Five valves in the hull of an underwater crawler share one oil supply, and this part distributes it. Origin at the middle of its seat; x forward, y left, z up.

- On top: five ISO 4401-03 valves, each 46 mm wide. With plugs they rise 85 mm; the lid lies 171 mm above the seat.
- Seat: M8 threads at (±33, ±131.5).
- Supply: 70 L/min at 160 bar. G1/2 pipe fittings seat at x = −42, z = 15, with pressure at y = 112 and tank at y = −112.
- Leaving aft: two G1/4 hoses for each of two track valves.
- Leaving forward: two G1/4 for the lift, two G1/2 for the auger, one G1/2 for the pump.
- The pump motor's G1/2 return enters from the front.
- One G1/4 pressure sensor.
- Damp air. 60 a year.

At 60 a year a block milled and drilled from flat bar needs no tooling. It is C45, zinc-plated against the damp, 84 × 280 × 80 mm. The height leaves 6 mm between the valves' plugs and the lid. Valves stand 50 mm apart, with 4 mm between their bodies.

Two 17 mm galleries run lengthwise, 15 mm above the seat; 70 L/min flows through one at 5.1 m/s. They are drilled from opposite ends and plugged. The pressure gallery stops at the last valve, so the tank port passes beyond its end. Slanted 6.5 mm ways join the valves to them.

The wall between the pressure gallery's plug thread and the nearest mounting hole is 3 mm. It bears about 16 × 10.5 / 3 = 56 MPa.

CAD program (CadQuery, mm):

```python
"""Manifold."""

import math
import cadquery as cq


def tan(a):
    return math.tan(math.radians(a))


SIDES = (-1, 1)  # right, left
G34, G12, G14, G18 = 26.44, 20.96, 13.16, 9.73  # pipe threads G3/4, G1/2, G1/4 and G1/8 (ISO 228), major diameters
PITCHES = {4: 0.7, 5: 0.8, 6: 1, 8: 1.25, 10: 1.5, 12: 1.75, 16: 2, G34: 1.814, G12: 1.814, G14: 1.337, G18: 0.907}
CLEAR = {4: 4.5, 5: 5.5, 6: 6.6, 8: 9, 10: 11, 12: 13.5}
MANIFOLD = (84, 280, 80)
STATION = 50
MANIFOLD_SCREWS = [(i * 33, j * 131.5) for i in SIDES for j in SIDES]
VALVE_BOLTS = [(21.5, -15.5), (21.5, 15.5), (-19, 16.25), (-19, -16.25)]
VALVE_PORTS, VALVE_WAY = {"P": (0, 10.4), "T": (0, -10.4), "A": (8.75, 0), "B": (-8.75, 0)}, 6.5
GALLERY_X, GALLERY_Z, GALLERY_D, MAIN_PORT_D, MAIN_PORT_Y, RETURN_PORT_Y = {"P": -15, "T": 9}, 15, 17, 14, 112, -28
GALLERY_WAY_X = {"P": -11, "T": 9}  # where the slanted ways from the valves meet them
WORK_PORT_Z, PORT_DEPTH = {G12: (64, 32), G14: (68, 43)}, 15


def drilled(d, depth, at, along, core=None, point=140):
    """A blind hole with its drill's point; a tapped one has its thread to depth, and its core three pitches deeper."""
    r, end = (core or d) / 2, depth + (3 * (d - core) if core else 0)
    corners = [(0, 0), (d / 2, 0), (d / 2, depth), *([(r, depth), (r, end)] if core else []), (0, end + r / tan(point / 2))]
    hole = cq.Workplane("XZ").polyline(corners).close().revolve(360, (0, 0), (0, 1))
    return hole.val().moved(cq.Location(cq.Plane(at, normal=along)))


def tap_drill(d):
    return {8: 6.8, 12: 10.2, G34: 24.5, G12: 19.2, G14: 11.8, G18: 8.8}.get(d) or d - PITCHES[d]


def tapped(d, depth, at, along):
    return drilled(d, depth, at, along, tap_drill(d))


STATIONS = [(-2 * STATION, -1, G14, "BA"), (-STATION, 1, G14, "AB"), (0, 1, G12, "AB"), (STATION, 1, G12, "A"), (2 * STATION, -1, G14, "BA")]
END_X, END_Y = MANIFOLD[0] / 2, MANIFOLD[1] / 2


def gallery_port(thread, gallery, face, y, d=MAIN_PORT_D):
    return thread, (face * END_X, y, GALLERY_Z), (-face, 0, 0), d, END_X - face * GALLERY_X[gallery]


WORK_PORTS = [(thread, (face * END_X, y, z), (-face, 0, 0), 8, END_X - face * VALVE_PORTS[name][0] + 3) for y, face, thread, names in STATIONS for z, name in zip(WORK_PORT_Z[thread], names)]
MAIN_PORTS = [gallery_port(G12, "P", -1, MAIN_PORT_Y), gallery_port(G12, "T", -1, -MAIN_PORT_Y)]
RETURN_PORT, SENSOR_PORT = gallery_port(G12, "T", 1, RETURN_PORT_Y), gallery_port(G14, "P", -1, -1.5 * STATION, VALVE_WAY)
GALLERIES = [(G12, (GALLERY_X[name], end * END_Y, GALLERY_Z), (0, -end, 0), GALLERY_D, END_Y + 2 * STATION - 6) for name, end in (("P", 1), ("T", -1))]
WORK_WAYS = [(VALVE_PORTS[name][0], y, MANIFOLD[2] - z + 2) for y, _, thread, names in STATIONS for z, name in zip(WORK_PORT_Z[thread], names)]
GALLERY_WAYS = [((0, y + VALVE_PORTS[name][1], MANIFOLD[2]), (x, 0, GALLERY_Z - MANIFOLD[2])) for y, *_ in STATIONS for name, x in GALLERY_WAY_X.items()]

top, down = MANIFOLD[2], (0, 0, -1)
block = (
    cq.Workplane("XY")
    .box(*MANIFOLD, centered=(True, True, False))
    .faces(">Z")
    .workplane()
    .pushPoints(MANIFOLD_SCREWS)
    .hole(CLEAR[8])
)
block = block.cut(block.newObject([tapped(5, 10, (x, station[0] + y, top), down) for station in STATIONS for x, y in VALVE_BOLTS]))
for ports, point in ((GALLERIES, 118), ([*WORK_PORTS, *MAIN_PORTS, RETURN_PORT, SENSOR_PORT], 140)):
    for thread, at, way, d, depth in ports:
        block = block.cut(block.newObject([drilled(thread, PORT_DEPTH, at, way, tap_drill(thread)), drilled(d, depth, at, way, point=point)]))
block = block.cut(block.newObject([drilled(VALVE_WAY, depth, (x, y, top), down) for x, y, depth in WORK_WAYS]))
block = block.cut(block.newObject([drilled(VALVE_WAY, cq.Vector(way).Length + 2, cq.Vector(at) - cq.Vector(way).normalized() * 2, way) for at, way in GALLERY_WAYS]))

result = block
```
